- Closes the gear room of a mini servo, holds the output shaft's upper bearing and mounts the servo on a panel.
- Datum: footprint centre, z = 0 at the servo's underside, axes on y = 0.
- Panel face at z = 19.6, cut-out 36 × 15.5, rubber mounts for Ø4.2 holes on 42.5 × 8. Top of the case below z = 30.
- Middle section: outline 35.25×14.75 at z=16.5, with a spigot 33.8×13.3, cut back 1.75 round the screws, up to z=17.9.
- Bearing Ø10 × 2.5 at x = -6.7, from z = 25.9, about 100 N radial. Above it an O-ring of 0.8 cord in a Ø4.85 shaft groove, z = 28.45 to 29.45.
- Gear pins Ø1.2 at x = 1.85 and 8.3, up to z = 28 and 27.9; centres ±0.055. Gears end at z = 25.7 and need 0.15 end play.
- Largest wheel Ø12.92 at x = -6.7, up to z = 23.25.
- Four 1.6 thread-forming screws at ±15.85, ±5.6, tips at z = 23.35.
- Label 7.5 × 12 at x = 7.05. Dripping water. 50,000 a year.

The wheel leaves little width, so the side walls are 0.8 mm thick and I need a stiff plastic: nylon with 30% glass, moulded. The ears are 2 mm thick with a blend at the root, and their holes open outward through 2.4 mm throats.

The bearing's 100 N goes into a housing with a 0.85 mm wall, tied to both flanks by a web 6 mm wide. Its pocket is 0.05 mm clear a side, and eight crush ribs hold the ring. The pocket's floor is relieved inside Ø8.8, so it bears only on the outer ring.

Above, a Ø6.1 bore leaves (6.1 - 4.85) / 2 = 0.625 mm for the 0.8 mm cord, a squeeze of 22%. A round boss to z = 29.6 gives that bore its length.

The pins enter hexagonal sockets with wide mouths, which help the case find both pins at once. Their bosses end at z = 25.85 and are the gears' upper thrust faces. The screws form their threads in 1.35 mm holes in the corner posts.

The model, in CadQuery:

```python
"""Top case."""

import math
import cadquery as cq

CASE_L, CASE_W, CASE_H = 35.5, 15, 29
CASE_R = 1.2  # upright corners
WALL, TOP_WALL = 0.9, 0.8
DRAFT = 0.5  # degrees
UPPER_SEAM = 16.5
SEAM_BREAK = 0.1  # edge break at the seams
LEAD_IN = 0.3
SEAT_ROOM, CRUSH, CRUSH_R = 0.05, 0.04, 0.4  # a side: a moulded seat stands clear of what it holds, and its crush ribs reach into it
EAR_SPAN, EAR_W, EAR_T, EAR_Z = 49, 14.8, 2, 19.6
EAR_R, THROAT_R, EAR_EDGE_R, EAR_BLEND_R = 1, 0.3, 0.15, 0.4
MOUNT_X, MOUNT_Y, MOUNT_D, THROAT_W = 42.5, 8, 4.2, 2.4
SHOULDER_Z, SHOULDER_END_Z, SHOULDER_R, SHOULDER_BLEND_R = 28.5, 25.4, 0.3, 2
SHOULDER_X = (-10.2, 9.4)
CROWN_L, CROWN_W, CROWN_R = 28, 13.2, 0.15
CROWN_FOOT_Z, CROWN_FOOT_X, CROWN_FOOT_W = 25.4, (-16, 16.6), 13.6
BOSS_D, BOSS_Z, BOSS_R = 12.6, 29.6, 0.2
FRAME_X, FRAME_L, FRAME_RIM, FRAME_H = 7.05, 8.7, 0.5, 0.4
LABEL_R = 0.3
CEILING_Z = 28
SHAFT_HOLE_D = 6.1  # the O-ring runs in it
SCREW_X, SCREW_Y = 15.85, 5.6
SCREW_CLEAR_D, SCREW_PILOT_D, SCREW_PILOT_Z = 1.8, 1.35, 24.9
POST_R, ROOM_R = 1.7, 0.3  # corner posts round the screws

MODULE = 0.3
LAST_CENTRES = 8.55
PINION_2_TEETH, WHEEL_3_TEETH = 9, 34
OUTPUT_X = -6.7
PIN_A_X = OUTPUT_X + LAST_CENTRES
PIN_B_X = PIN_A_X + MODULE * (WHEEL_3_TEETH + PINION_2_TEETH) / 2
PIN_D = 1.2
PIN_A_L = 12
PIN_B_L = 8
PIN_PRESS, SOCKET_MOUTH = 0.04, 0.2  # the pins' sockets are hexagons, this much tight across flats, and open out at the mouth
GEAR_FLOAT, GEAR_GAP = 0.15, 0.4  # end play, and the room over a wheel: that play, the mouldings' 0.1 and 0.15 for tilt and wobble
HUB_PROUD = 0.15
BELL_ROOF_T = 1.2
WHEEL_3_T = 1.9
PIN_A_Z = 16
PIN_BOSS_D = 2.6
TURRET_Z = 21.9
PIN_B_Z = 19.9
RIB_T = 1
WHEEL_2_TOP_Z = TURRET_Z + HUB_PROUD + BELL_ROOF_T
WHEEL_3_Z = WHEEL_2_TOP_Z + GEAR_GAP
GEAR_TOP_Z = WHEEL_3_Z + WHEEL_3_T + HUB_PROUD
SOCKET_Z = GEAR_TOP_Z + GEAR_FLOAT  # thrust faces in the top case

UPPER_BEARING_OUTSIDE, UPPER_BEARING_WIDTH = 10, 2.5
UPPER_BEARING_Z = 25.9
HOUSING_WEB_W, HOUSING_RELIEF_D, HOUSING_RELIEF_H = 6, 8.8, 0.1
SCREW_PLACES = [(sx * SCREW_X, sy * SCREW_Y) for sx in (-1, 1) for sy in (-1, 1)]


def lean(height):
    """How far a drafted face moves over that height."""
    return height * math.tan(math.radians(DRAFT))


def level(z):
    return cq.Workplane("XY", origin=(0, 0, z))


def rounded(length, width, r):
    return cq.Sketch().rect(length, width).vertices().fillet(r)


def room_outline(z):
    """The drafted room's plan at z, with a post round each of the four screws."""
    inset = lean(z - UPPER_SEAM)
    x, y = CASE_L / 2 - TOP_WALL - inset, CASE_W / 2 - TOP_WALL - inset
    post_x, post_y = SCREW_X - POST_R - inset, SCREW_Y - POST_R - inset
    r = ROOM_R - inset
    outline = level(z).moveTo(x, r - post_y)
    for s in (1, -1):
        outline = (
            outline.lineTo(s * x, s * (post_y - r))
            .tangentArcPoint((s * (x - r), s * post_y), relative=False)
            .lineTo(s * SCREW_X, s * post_y)
            .tangentArcPoint((s * post_x, s * SCREW_Y), relative=False)
            .lineTo(s * post_x, s * (y - r))
            .tangentArcPoint((s * (post_x - r), s * y), relative=False)
            .lineTo(-s * (post_x - r), s * y)
            .tangentArcPoint((-s * post_x, s * (y - r)), relative=False)
            .lineTo(-s * post_x, s * SCREW_Y)
            .tangentArcPoint((-s * SCREW_X, s * post_y), relative=False)
            .lineTo(-s * (x - r), s * post_y)
            .tangentArcPoint((-s * x, s * (post_y - r)), relative=False)
        )
    return outline.close().val()


def ribbed_bore(d, ribs, z, height):
    """A moulded seat round a part of diameter d."""
    crush_ribs = level(z).polarArray(d / 2 - CRUSH + CRUSH_R, 180 / ribs, 360, ribs).circle(CRUSH_R).extrude(height)
    return level(z).circle(d / 2 + SEAT_ROOM).extrude(height).cut(crush_ribs)


def shoulder(inset=0.0):
    """The top case's flank, seen from the side."""
    return (
        cq.Workplane("XZ")
        .polyline([
            (-CASE_L / 2, 0), (CASE_L / 2, 0), (CASE_L / 2, SHOULDER_END_Z - inset), (SHOULDER_X[1], SHOULDER_Z - inset),
            (SHOULDER_X[0], SHOULDER_Z - inset), (-CASE_L / 2, SHOULDER_END_Z - inset),
        ])
        .close()
        .extrude(CASE_W, both=True)
        .edges("|Y and >Z")
        .fillet(SHOULDER_BLEND_R - inset)
    )


def turned(*points):
    """A half section (radius, z), revolved about z."""
    return cq.Workplane("XZ").polyline(points).close().revolve(360, (0, 0, 0), (0, 1, 0))


def top_case_skin():
    crown = (
        level(CROWN_FOOT_Z)
        .moveTo(sum(CROWN_FOOT_X) / 2, 0)
        .rect(CROWN_FOOT_X[1] - CROWN_FOOT_X[0], CROWN_FOOT_W)
        .workplane(offset=CASE_H - CROWN_FOOT_Z, origin=(0, 0, CROWN_FOOT_Z))
        .rect(CROWN_L, CROWN_W)
        .loft(ruled=True)
    )
    crown = crown.edges().filter(lambda e: e.Center().z > CROWN_FOOT_Z + 1).fillet(CROWN_R)

    # Ears with their open slots
    ears = (
        level(EAR_Z).placeSketch(rounded(EAR_SPAN, EAR_W, EAR_R)).extrude(EAR_T)
        .cut(level(EAR_Z).rarray(MOUNT_X, MOUNT_Y, 2, 2).circle(MOUNT_D / 2).extrude(EAR_T))
        .cut(level(EAR_Z).rarray(EAR_SPAN, MOUNT_Y, 2, 2).rect(EAR_SPAN - MOUNT_X, THROAT_W).extrude(EAR_T))
    )
    ears = (
        ears.edges("|Z")
        .filter(lambda e: abs(abs(abs(e.Center().y) - MOUNT_Y / 2) - THROAT_W / 2) < 0.01)
        .fillet(THROAT_R)
    )
    ears = ears.faces(">Z").edges().fillet(EAR_EDGE_R)

    plan = rounded(CASE_L, CASE_W, CASE_R)
    skin = level(EAR_Z).placeSketch(plan).extrude(CASE_H - EAR_Z, taper=DRAFT).intersect(shoulder())
    skin = (
        skin.faces()
        .filter(lambda f: f.normalAt().z > 0.5)
        .edges()
        .filter(lambda e: e.geomType() != "LINE" or e.Length() < CASE_W - 1 or abs(e.Center().y) > 1)
        .fillet(SHOULDER_R)
    )
    skirt = level(EAR_Z).workplane(invert=True).placeSketch(plan).extrude(EAR_Z - UPPER_SEAM, taper=DRAFT)
    skin = skin.union(skirt).faces("<Z").edges().chamfer(SEAM_BREAK)
    skin = skin.union(crown).union(ears)

    # A blend at the root of each ear
    x, z, r = CASE_L / 2 - lean(EAR_T), EAR_Z + EAR_T, EAR_BLEND_R
    blend = (
        cq.Workplane("XZ")
        .moveTo(x - r, z - r)
        .lineTo(x + r, z - r)
        .lineTo(x + r, z)
        .threePointArc((x + r - r * math.sqrt(0.5), z + r - r * math.sqrt(0.5)), (x, z + r))
        .lineTo(x - r, z + r)
        .close()
        .extrude(CASE_W / 2 - CASE_R, both=True)
    )
    skin = skin.union(blend).union(blend.mirror("YZ"))

    # Round boss over the upper bearing
    boss = level(CASE_H).center(OUTPUT_X, 0).circle(BOSS_D / 2).extrude(BOSS_Z - CASE_H).faces(">Z").edges().fillet(BOSS_R)
    skin = skin.union(boss)

    # Frame round the label
    label = level(CASE_H).placeSketch(rounded(FRAME_L - 2 * FRAME_RIM, CROWN_W - 2 * FRAME_RIM, LABEL_R)).extrude(FRAME_H)
    frame = level(CASE_H).placeSketch(rounded(FRAME_L, CROWN_W - 2 * CROWN_R, LABEL_R)).extrude(FRAME_H).cut(label)
    return skin.union(frame.translate((FRAME_X, 0, 0)))


bearing_top = UPPER_BEARING_Z + UPPER_BEARING_WIDTH
pocket_r, lip_z = UPPER_BEARING_OUTSIDE / 2, bearing_top + HOUSING_RELIEF_H

# The gear chamber
room = cq.Workplane(obj=cq.Solid.makeLoft([room_outline(UPPER_SEAM), room_outline(CEILING_Z)], True))
room = room.intersect(shoulder(1)).union(
    level(CROWN_FOOT_Z)
    .rect(CROWN_L, CROWN_FOOT_W - 2)
    .workplane(offset=CEILING_Z - CROWN_FOOT_Z)
    .rect(CROWN_L - 2, CROWN_W - 2)
    .loft(ruled=True)
)

# Bearing housing, tied to both flanks, and the bosses of the two pins
housing_h = CASE_H - UPPER_BEARING_Z
housing = (
    level(UPPER_BEARING_Z).center(OUTPUT_X, 0).circle(pocket_r + WALL).extrude(housing_h)
    .union(level(UPPER_BEARING_Z).center(OUTPUT_X, 0).rect(HOUSING_WEB_W, CASE_W).extrude(housing_h))
    .union(level(UPPER_BEARING_Z).center((OUTPUT_X + PIN_B_X) / 2, 0).rect(PIN_B_X - OUTPUT_X, RIB_T).extrude(housing_h))
)
pin_bosses = level(SOCKET_Z).pushPoints([(PIN_A_X, 0), (PIN_B_X, 0)]).circle(PIN_BOSS_D / 2).extrude(CASE_H - SOCKET_Z)
room = room.cut(housing).cut(pin_bosses)

case = top_case_skin().cut(room)

# Bearing pocket: its floor bears on the outer ring only; above it the O-ring's bore
pocket = ribbed_bore(UPPER_BEARING_OUTSIDE, 8, UPPER_BEARING_Z, UPPER_BEARING_WIDTH).union(
    turned((0, UPPER_BEARING_Z), (pocket_r + LEAD_IN, UPPER_BEARING_Z), (pocket_r - LEAD_IN, UPPER_BEARING_Z + 2 * LEAD_IN),
           (HOUSING_RELIEF_D / 2, bearing_top), (HOUSING_RELIEF_D / 2, lip_z), (SHAFT_HOLE_D / 2 + SOCKET_MOUTH, lip_z),
           (SHAFT_HOLE_D / 2, lip_z + SOCKET_MOUTH), (SHAFT_HOLE_D / 2, BOSS_Z), (0, BOSS_Z))
)
case = case.cut(pocket.translate((OUTPUT_X, 0, 0)))

# Pin sockets and pilot holes of the case screws
# A socket's flats give way to the pin, and its corners take what is pushed aside, so the boss isn't stretched
for x, pin_top in ((PIN_A_X, PIN_A_Z + PIN_A_L), (PIN_B_X, PIN_B_Z + PIN_B_L)):
    socket = (
        level(SOCKET_Z)
        .center(x, 0)
        .polygon(6, (PIN_D - PIN_PRESS) / math.cos(math.pi / 6))
        .extrude(pin_top + GEAR_FLOAT - SOCKET_Z)
    )
    mouth = cq.Solid.makeCone(PIN_D / 2 + SOCKET_MOUTH, PIN_D / 2 - PIN_PRESS, LEAD_IN, cq.Vector(x, 0, SOCKET_Z))
    case = case.cut(socket).cut(cq.Workplane(obj=mouth))
pilot = turned((0, UPPER_SEAM), (SCREW_CLEAR_D / 2, UPPER_SEAM), (SCREW_PILOT_D / 2, UPPER_SEAM + 2 * LEAD_IN),
               (SCREW_PILOT_D / 2, SCREW_PILOT_Z), (0, SCREW_PILOT_Z))
for x, y in SCREW_PLACES:
    case = case.cut(pilot.translate((x, y, 0)))

result = case
```
